- Passes the levelling force from a robot's rear rod to its upper rod, and pivots at the elbow.
- Datum: elbow axis; x forward, y up, z out from the middle plane.
- Pivot: two 32006 taper bearings (30 × 55 × 17) on a fixed axle, inner-ring backs at z 187 and 251; seal 40 × 62 × 7 on the inner side; a cap with four M5 on Ø70 at z 269.
- Rear pin at x −292, y 84: ball face at z 205.5, rod at z 187, 2.6 kN.
- Front pin at x 210, y 160: ball face at z 143.5, rod at z 125, 4.8 kN.
- Pins are Ø30, put in from outside, each with a flange on four M5 on Ø52, seated at z 269 (rear) and z 253 (front); the front four are turned 25°.
- Away from the three pivots stay beyond z 218, where the lower arm swings past.
- 300 a year.

Three bores in two planes, joined by an open frame, make a casting. It is ductile iron because the load reverses at each start and stop, and it is parted through its web.

The web lies from z 222 to 252, clear of the lower arm. The front rod pulls 112 mm inside its middle, so it bends the web sideways: 4.8 × 0.112 = 0.54 kN m. Shared by rim and front spoke, each 23 × 30 mm, that is about 78 MPa, which sets the 30 mm thickness. A curved rim joins both pin bosses, and spokes tie it to the hub.

Long bosses carry the pins inward to the balls, and narrow to a Ø41 nose there. In the hub the outer rings lie against a Ø47 shoulder, with their backs at z 204 and 234. The pivot's outer bearing seat and both pin bores are cut in one set-up, because their spacing sets how level the load stays.

CAD program (build123d, mm):

```python
"""Bell crank."""

import functools
import math
from dataclasses import dataclass, field
from build123d import *

REAR_PIN, FRONT_PIN = (-292, 84), (210, 160)  # crank pins from the elbow
REAR_ROD_OUT, UPPER_ROD_OUT = 187, 125  # rods from the middle plane
DRAFT, STOCK, BLEND = 1.5, 3, 3  # sand castings: degrees, machining stock, radius of inside corners
LEAD_IN = 0.5
RAMP, RAMP_ANGLE = 2.5, 30  # the long lead-in, where an O-ring enters a seat or a shaft goes in blind
RAMP_RISE = RAMP * math.tan(math.radians(RAMP_ANGLE))
PITCH = {3: 0.5, 4: 0.7, 5: 0.8, 6: 1, 8: 1.25, 10: 1.5, 12: 1.75, 16: 2}
TAP_DRILL = {3: 2.5, 4: 3.3, 5: 4.2, 6: 5, 8: 6.8, 10: 8.5, 12: 10.2, 16: 14}
DRILL_POINT = 140
SUNK_HEAD = 11.2  # ISO 10642 M5
FLIP = Rot(180, 0, 0)


def level(z):
    return Plane.XY.offset(z)


def polar(r, degrees, centre=(0, 0)):
    return centre[0] + r * math.cos(math.radians(degrees)), centre[1] + r * math.sin(math.radians(degrees))


def ring(pcd, count, start=0, centre=(0, 0)):
    return [polar(pcd / 2, start + 360 * k / count, centre) for k in range(count)]


def spun(outline):
    """A solid of revolution about Z from (radius, z) corners."""
    return Solid.revolve(Face(Wire.make_polygon([(r, 0, z) for r, z in outline])), 360, Axis.Z)


def boss(d, start, end, centre=(0, 0), draft=DRAFT):
    """A cast round, d across at start, that narrows by the draft toward end."""
    tip = d / 2 - abs(end - start) * math.tan(math.radians(draft))
    return Pos(*centre) * spun([(0, start), (d / 2, start), (tip, end), (0, end)])


def inside_corners(part, x=None, y=None, z=None):
    """The edges where two faces meet in a hollow, whose middles lie within these spans."""
    rims = [(face, set(face.edges())) for face in part.faces()]

    def hollow(edge):
        middle = edge.position_at(0.5)
        if any(span and not span[0] <= at <= span[1] for span, at in zip((x, y, z), middle)):
            return False
        ways = [face.normal_at(middle) for face, rim in rims if edge in rim]
        return ways[0].get_angle(ways[-1]) > 20 and part.is_inside(middle + (ways[0] - ways[-1]).normalized() * 0.2)

    return part.edges().filter_by(hollow)


def about(at, within=0.1):
    return at - within, at + within


@dataclass(frozen=True)
class Holes:
    """Like holes that start at height z of a frame, on the face that looks up (side 1) or down (side -1).
    kind: drill, tap, ream, sink (countersunk), flat (spot face or counterbore), room (milled clear), seat (H7, with a lead-in)."""
    name: str
    kind: str
    d: float
    spots: list
    z: float
    depth: float
    side: int = 1
    through: bool = False
    fine: float = 0
    frame: Location = field(default_factory=Location)
    onward: float = 0  # the drill goes on so far, to meet another hole
    ramp: bool = False  # a seat with the long lead-in

    @property
    def pitch(self):
        return self.fine or PITCH[self.d]

    @property
    def pilot(self):
        return self.d - self.fine if self.fine else TAP_DRILL[self.d]

    @property
    def drilled(self):
        return self.depth + self.onward + (3 * self.pitch if self.kind == "tap" else 3 if self.kind == "ream" else 0)

    def places(self, lift=0):
        return [self.frame * Pos(x, y, self.z + self.side * lift) * (Location() if self.side > 0 else FLIP) for x, y in self.spots]

    def cutters(self):
        r, low, over = self.d / 2, -self.depth, STOCK + 1 if self.kind in ("flat", "room") else LEAD_IN
        if self.kind == "seat":
            wide, deep = (RAMP_RISE, RAMP) if self.ramp else (LEAD_IN, LEAD_IN)
            wall = [(r + wide, over), (r + wide, 0), (r, -deep)]
        elif self.kind == "sink":
            wall = [(SUNK_HEAD / 2, over), (SUNK_HEAD / 2, 0), (r, r - SUNK_HEAD / 2)]
        else:
            wall = [(r, over)]
        if self.through:
            floor = [(r, low - LEAD_IN), (0, low - LEAD_IN)]
        elif self.kind in ("drill", "tap", "ream"):
            core = {"drill": self.d, "ream": self.d - 0.2}.get(self.kind) or self.pilot
            point = [(core / 2, -self.drilled), (0, -self.drilled - core / 2 / math.tan(math.radians(DRILL_POINT / 2)))]
            floor = point if self.kind == "drill" else [(r, low), (core / 2, low), *point]
        else:
            floor = [(r, low), (0, low)]
        cutter = spun([(0, over), *wall, *floor])
        return [place * cutter for place in self.places()]

    def threads(self):
        ends = zip(self.places(), self.places(-self.depth))
        return [{"male": False, "d": self.d, "pitch": self.pitch, "from": list(a.position), "to": list(b.position)} for a, b in ends]


def machine(*groups):
    """Cuts the holes into the part that is being built."""
    for holes in groups:
        add(holes.cutters(), mode=Mode.SUBTRACT)


CENTRE = [(0, 0)]
SEAL_40 = (40, 62, 7)
PIN_D = 30
PIN_BOSS = 68
PIVOT_BOSS = 86
BEARING = (30, 55, 17)
CUP_SHOULDER = 47


def bearing_seats(face, cup, side, centre=(0, 0)):
    """From a face inward: a seal's seat, then a cup's."""
    floor = cup + side * (BEARING[2] + 0.5)
    return [Holes("pivot seal", "seat", SEAL_40[1], [centre], face, abs(face - floor), side), Holes("pivot bearing", "seat", BEARING[1], [centre], floor, abs(floor - cup), side)]


BALL_WIDE = 37
WEB_MIDDLE, WEB_THICK, RIM_RADIUS, RIM_WIDE, HUB_RING = 237, 30, 660, 23, 66
SPOKE_LEAN, SPOKE_LONG, SPOKE_WIDE, WINDOW_CORNER = 12, 196, 46, 7
REAR_SPOKE, FRONT_SPOKE = [(-282, 62), (-163, 74), (-40, 12)], [(28, 10), (100, 100), (205, 137)]  # three points on the middle of each
CRANK_BACK, CRANK_FRONT, FRONT_BOSS_FACE, NOSE = 179, 269, 253, (40, 5)
REAR_NOSE, FRONT_NOSE = REAR_ROD_OUT + BALL_WIDE / 2, UPPER_ROD_OUT + BALL_WIDE / 2
CRANK_CUPS = (204, 234)  # backs of the two cups
CAP_SPOTS = ring(70, 4)
FRONT_PIN_TURN = 25
CRANK_FACES = [Holes("front boss", "room", PIN_BOSS + 6, [FRONT_PIN], FRONT_BOSS_FACE + STOCK, STOCK),
               Holes("rear nose", "room", NOSE[0] + 6, [REAR_PIN], REAR_NOSE - STOCK, STOCK, -1), Holes("front nose", "room", NOSE[0] + 6, [FRONT_PIN], FRONT_NOSE - STOCK, STOCK, -1),
               Holes("hub's back", "room", PIVOT_BOSS + 6, CENTRE, CRANK_BACK - STOCK, STOCK, -1)]
CRANK_FAR = bearing_seats(CRANK_BACK, CRANK_CUPS[0], -1)
CRANK_NEAR = [Holes("pivot bearing", "seat", BEARING[1], CENTRE, CRANK_FRONT, CRANK_FRONT - CRANK_CUPS[1]),
              Holes("axle hole", "room", CUP_SHOULDER, CENTRE, CRANK_CUPS[1], CRANK_CUPS[1] - CRANK_CUPS[0], 1, True),
              Holes("rear pin", "seat", PIN_D, [REAR_PIN], CRANK_FRONT, CRANK_FRONT - REAR_NOSE, 1, True),
              Holes("front pin", "seat", PIN_D, [FRONT_PIN], FRONT_BOSS_FACE, FRONT_BOSS_FACE - FRONT_NOSE, 1, True),
              Holes("cap", "tap", 5, CAP_SPOTS, CRANK_FRONT, 12), Holes("rear pin flange", "tap", 5, ring(52, 4, 0, REAR_PIN), CRANK_FRONT, 12),
              Holes("front pin flange", "tap", 5, ring(52, 4, FRONT_PIN_TURN, FRONT_PIN), FRONT_BOSS_FACE, 12)]


def crank_rim():
    """Three points on the middle of the rim, whose outside touches both pin bosses."""
    half, reach = math.dist(REAR_PIN, FRONT_PIN) / 2, RIM_RADIUS - PIN_BOSS / 2 + 1
    slope = math.degrees(math.atan2(FRONT_PIN[1] - REAR_PIN[1], FRONT_PIN[0] - REAR_PIN[0]))
    centre = polar(math.sqrt(reach**2 - half**2), slope - 90, [(a + b) / 2 for a, b in zip(REAR_PIN, FRONT_PIN)])
    spread = math.degrees(math.asin(half / reach))
    return [polar(RIM_RADIUS - RIM_WIDE / 2, slope + 90 + a, centre) for a in (spread, 0, -spread)]


@functools.cache
def bell_crank_casting():
    with BuildPart() as crank:
        with BuildSketch() as web:
            Circle(HUB_RING)
            Polygon((0, 0), FRONT_SPOKE[1], (0, SPOKE_LONG), polar(SPOKE_LONG, 150), align=None, mode=Mode.INTERSECT)  # it fills between the spokes
            for bar in (crank_rim(), REAR_SPOKE, FRONT_SPOKE):
                SlotArc(Edge.make_three_point_arc(*bar), RIM_WIDE)
            Rectangle(SPOKE_WIDE, SPOKE_LONG, SPOKE_LEAN, (Align.CENTER, Align.MIN))
            Circle(PIVOT_BOSS / 2 - 6)
            with Locations(REAR_PIN, FRONT_PIN):
                Circle(PIN_BOSS / 2 - 6)
            fillet([corner for window in web.face().inner_wires() for corner in window.vertices()], WINDOW_CORNER)
        extrude(Pos(0, 0, WEB_MIDDLE) * web.sketch, WEB_THICK / 2, both=True, taper=2)
        fillet(crank.faces().filter_by(Axis.Z).edges(), BLEND)
        for d, centre, back, front in ((PIVOT_BOSS, (0, 0), CRANK_BACK - STOCK, CRANK_FRONT), (PIN_BOSS, REAR_PIN, REAR_NOSE + NOSE[1], CRANK_FRONT), (PIN_BOSS, FRONT_PIN, FRONT_NOSE + NOSE[1], FRONT_BOSS_FACE)):
            add([boss(d + 2, WEB_MIDDLE, back, centre, 1.1), boss(d + 2, WEB_MIDDLE, front + STOCK, centre, 1.1)])
        for centre, nose in ((REAR_PIN, REAR_NOSE), (FRONT_PIN, FRONT_NOSE)):
            add(boss(NOSE[0] + 2, nose + NOSE[1], nose - STOCK, centre, 5))
            fillet(inside_corners(crank.part, z=about(nose + NOSE[1])), 2)
        add(boss(CUP_SHOULDER - 2 * STOCK, CRANK_BACK - STOCK, CRANK_FRONT + STOCK, draft=0), mode=Mode.SUBTRACT)
    return crank.part


with BuildPart() as crank:
    add(bell_crank_casting())
    split(bisect_by=level(CRANK_FRONT), keep=Keep.BOTTOM)
    machine(*CRANK_FACES, *CRANK_NEAR, *CRANK_FAR)

result = crank.part
```
